A vibrating suction fan in a floor robot draws air from a duct above it, and the joint between them must hold 3,300 Pa without passing the vibration on. The fan's flat top is 60 mm across with a 28 mm inlet in the middle. The duct's opening is 30 mm, with a collar 34 mm across round it, concentric and 4.5 mm above the fan. The duct's end is 44 mm across. It is fitted to the fan before the duct is screwed down, once for the robot's life; 60,000 a year.

A hard joint would carry the fan's hum into the duct, so soft foam fills the gap. It is a plain ring, cut from sheet and stuck to the fan.

The free thickness is 6.5 mm. In the 4.5 mm gap it is squeezed by 31 %. If the gap varies between 4 and 5 mm, the squeeze stays between 38 and 23 %, so it still seals without pushing hard on the fan.

The bore is 30 mm, 1 mm clear of the inlet's edge all round, so foam that is stuck on slightly off centre doesn't hang into the air stream. The outside is 44 mm, like the duct's end. That leaves a 7 mm wide ring, which is easy to handle and reaches 5 mm beyond the collar that presses it.

CAD program (build123d, mm):

```python
"""Fan seal."""

from build123d import *

DRAFT = 1.0


def disc(d, *at):
    with BuildSketch() as s:
        with Locations(*(at or [(0, 0)])):
            Circle(d / 2)
    return s.sketch


def merged(*sketches, less=()):
    with BuildSketch() as s:
        for sketch in sketches:
            add(sketch)
        for sketch in less:
            add(sketch, mode=Mode.SUBTRACT)
    return s.sketch


def prism(sketch, z0, z1, draft=DRAFT, plane=Plane.XY):
    """The sketch at z0, extruded to z1 and narrowing by the draft on its way."""
    with BuildPart() as p:
        extrude(sketch, amount=abs(z1 - z0), taper=draft)
    solid = p.part if z1 > z0 else p.part.mirror(Plane.XY)
    return solid.moved(plane.location * Location((0, 0, z0)))


def boss(sketch, z0, z1, draft=DRAFT, plane=Plane.XY):
    add(prism(sketch, z0, z1, draft, plane))


FAN_SEAL = (44, 30, 6.5)


def make_ring(outside, bore, thickness):
    with BuildPart() as p:
        boss(merged(disc(outside), less=[disc(bore)]), 0, thickness, 0)
    return p.part


result = make_ring(*FAN_SEAL)
```
